- Closes one side of a drive wheel's hub, with a reducer inside, and carries one of its two bearings.
- Datum: tyre's middle plane, outwards.
- Hub: bore 112, ending at 32.2.
- Reducer ring: face at 18, six M6 clearance holes on a 99 circle; the cover must clamp it against the hub.
- Bearing: 72 outside, 12 wide, from 20 to 32.
- Shaft seal: 65 outside, 8 wide, from 32.
- Tyre: steel band, bore 140, ending at 32.5; it must not creep off.
- Fixed cheek: at 42.
- Load: 4.6 kN on the wheel, shared by both bearings.
- Grease inside, floor dirt outside; 300 a year.

Every face that matters is round and has to be concentric, so the cover is turned from C45, with bearing and seal bores cut in one setting.

A 111.92 spigot centres it in the hub and presses on the reducer ring at 18. The flange starts at 33, which leaves 0.8 to the hub's end; the screws therefore clamp the ring and not the rim.

The flange is 146 across and stands 3 over the tyre's band, 0.5 from its end, to hold it on. The bearing seat is 71.98, a light press, and stops at a shoulder at 32. The 65 seal bore runs on from there to 40, which is 2 short of the cheek.

Six counterbores take M6 heads down to 32. The heads end at 38, and so pass the cheek by 4.

The part in build123d (millimetres):

```python
"""Hub cover. Its flange keeps the tyre on the hub."""

import math
from build123d import *

CLEAR = {3: 3.4, 4: 4.5, 5: 5.5, 6: 6.6, 8: 9, 10: 11, 12: 13.5}  # ISO 273 clearance holes
TYRE_W = 65
RIM_D = 140
REDUCER_D = 112
REDUCER_HALF = 18
REDUCER_PCD = 99
HUB_BEARING, HUB_SEAL, HUB_END = (50, 72, 12), (50, 65, 8), 40


def sin(a):
    return math.sin(math.radians(a))


def cos(a):
    return math.cos(math.radians(a))


def tan(a):
    return math.tan(math.radians(a))


def polar(r, a):
    return (r * cos(a), r * sin(a))


def circle_of(pcd, count, first=0):
    return [polar(pcd / 2, first + 360 * k / count) for k in range(count)]


def outline(*corners):
    """A face through corners (x, y) or (x, y, radius)."""
    points, runs, edges = [Vector(*c[:2]) for c in corners], [], []
    for k, (p, c) in enumerate(zip(points, corners)):
        a, b = (points[k - 1] - p).normalized(), (points[(k + 1) % len(points)] - p).normalized()
        r, half = c[2] if len(c) > 2 else 0, a.get_angle(b) / 2
        runs.append((p + a * (r / tan(half)), p + (a + b).normalized() * (r / sin(half) - r), p + b * (r / tan(half))) if r else (p,))
    for run, following in zip(runs, runs[1:] + runs[:1]):
        edges += [Edge.make_three_point_arc(*run)] if len(run) == 3 else []
        edges += [Edge.make_line(run[-1], following[0])] if (following[0] - run[-1]).length > 1e-6 else []
    face = Face(Wire(edges))
    return face if face.normal_at().Z > 0 else -face


def turned(*steps, mode=Mode.ADD):
    """Revolves a closed profile of (diameter, z) or (diameter, z, chamfer) about z."""
    points, profile = [Vector(s[0] / 2, s[1]) for s in steps], []
    for k, (p, s) in enumerate(zip(points, steps)):
        profile += [p + (q - p).normalized() * s[2] for q in (points[k - 1], points[(k + 1) % len(points)])] if len(s) > 2 else [p]
    revolve(Plane.XZ * outline(*[(p.X, p.Y) for p in profile]), Axis.Z, mode=mode)


REDUCER_SCREWS = circle_of(REDUCER_PCD, 6)
BEARING_OUT, BEARING_GRIP, RIM_FLANGE = HUB_END - HUB_SEAL[2], 0.02, 3  # N7 seats
HUB_SEAT = HUB_BEARING[1] - BEARING_GRIP
COVER_FLANGE = TYRE_W / 2 + 0.5

half, rim = TYRE_W / 2, RIM_D + 2 * RIM_FLANGE
with BuildPart() as cover:
    turned((HUB_SEAT, REDUCER_HALF, 0.5), (REDUCER_D - 0.08, REDUCER_HALF, 1), (REDUCER_D - 0.08, COVER_FLANGE), (rim, COVER_FLANGE), (rim, half + RIM_FLANGE, 0.5), (84, half + RIM_FLANGE), (84, HUB_END, 0.5),
           (HUB_SEAL[1], HUB_END, 0.5), (HUB_SEAL[1], BEARING_OUT), (HUB_SEAT, BEARING_OUT))
    with Locations(*[(*p, half + RIM_FLANGE) for p in REDUCER_SCREWS]):
        CounterBoreHole(CLEAR[6] / 2, 11 / 2, half + RIM_FLANGE - BEARING_OUT)

result = cover.part
```
